A sheet hood covers sockets and a sensor beside a motor. Design its side toward the motor; it lifts off upward with the rest.

Datum: the base plate's edge is x = 0, the table z = 0, the motor's axis is at x = 83, y = 0. The plate is 22 high. The hood's roof has its underside at z = 67, its near wall an inner face at y = −24; a fixed panel stands at y = 23. Above the plate's height these end at x = −13. Two 5 mm cables run from hood to motor at y ±6, z 18.4, in a channel 28 wide in the plate, and must be covered up to the motor. The motor's foot has radius 79.5 from z 22.3 to 29.5; the rotor above it reaches radius 80.15 with its label. A block fills the space below z 12.5. The sensor looks out at y 0, z 61.5 and needs 10 × 5 mm. Handling loads only. 500 a year.

It only covers, so 1 mm 5052-H32 will do: it folds to an inner radius of 1 mm without cracking, and can be tack welded to the roof and near wall. One laser-cut blank makes it all.

The wall stands at x = −13 and has a window of 12 × 7 for the sensor. At plate height it folds into a low step toward the motor. The step ends in two aprons that fold down to z 15, 2.5 above the block. Between them 24 mm stays open for the cables.

Over that opening a tongue, 21 wide, runs on flat to x = 2.5. It covers the start of the channel and stops 1 mm short of the foot. Slits of 1.5 beside it start 2 mm behind the aprons' bend, so the aprons fold and the tongue stays flat.

The part is 46.6 wide, 0.2 clear of wall and panel. Nothing hooks under the plate, and the tongue passes the rotor with 0.35 mm to spare, so it lifts straight up.

CAD program (build123d, mm):

```python
"""Cover front. The wall that faces the motor, the low step with its two aprons, and the tongue over the cable channel."""

from math import atan2, degrees
from build123d import *

TO_BACK = (0, 1, 0)
PLATE_T = 22
POCKET_DEPTH = 10
MOTOR_Z = PLATE_T - POCKET_DEPTH
BEAM_H = 49.5
COVER_T, PANEL_T, SEAM = 1, 2, 0.2  # each sheet is bent to an inner radius of its thickness
COVER_FRONT = -13
COVER_W = 50
COVER_H = 68
APRON_X, APRON_BOTTOM, TONGUE_X, TONGUE_W, TONGUE_SLIT, TONGUE_ROOT = -2.5, 15, 2.5, 21, 1.5, -6.5
WINDOW_W = 12
WINDOW_H = 7
PANEL_Y = COVER_W / 2 - PANEL_T


def bent_strip(plane, points, thickness):
    """The sketch of a bent sheet's edge, from the corners of its middle line."""
    with BuildSketch(plane) as sketch:
        with BuildLine():
            FilletPolyline(*points, radius=1.5 * thickness)
            offset(amount=thickness / 2, kind=Kind.INTERSECTION)
        make_face()
        for end, inner in ((points[0], points[1]), (points[-1], points[-2])):
            with Locations(Location(end, degrees(atan2(end[1] - inner[1], end[0] - inner[0])))):
                Rectangle(thickness, 2 * thickness, align=(Align.MIN, Align.CENTER), mode=Mode.SUBTRACT)
    return sketch.sketch


NEAR_Y, FAR_Y = COVER_T + SEAM - COVER_W / 2, PANEL_Y - SEAM
WALL_TOP = COVER_H - COVER_T
WINDOW_Z = MOTOR_Z + BEAM_H

t = COVER_T
with BuildPart() as front:
    edge = [(COVER_FRONT - t / 2, WALL_TOP), (COVER_FRONT - t / 2, PLATE_T + t / 2), (APRON_X - t / 2, PLATE_T + t / 2), (APRON_X - t / 2, APRON_BOTTOM)]
    extrude(bent_strip(Plane.XZ.offset(-NEAR_Y), edge, t), FAR_Y - NEAR_Y, dir=TO_BACK)
    with Locations((TONGUE_ROOT, 0, PLATE_T + t)):
        Box(COVER_W, TONGUE_W + 2 * TONGUE_SLIT, PLATE_T, align=(Align.MIN, Align.CENTER, Align.MAX), mode=Mode.SUBTRACT)
        Box(TONGUE_X - TONGUE_ROOT, TONGUE_W, t, align=(Align.MIN, Align.CENTER, Align.MAX))
    with BuildSketch(Plane.YZ.offset(COVER_FRONT)):  # window of the home switch
        with Locations((0, WINDOW_Z)):
            RectangleRounded(WINDOW_W, WINDOW_H, 1)
    extrude(amount=-t, mode=Mode.SUBTRACT)

result = front.part
```
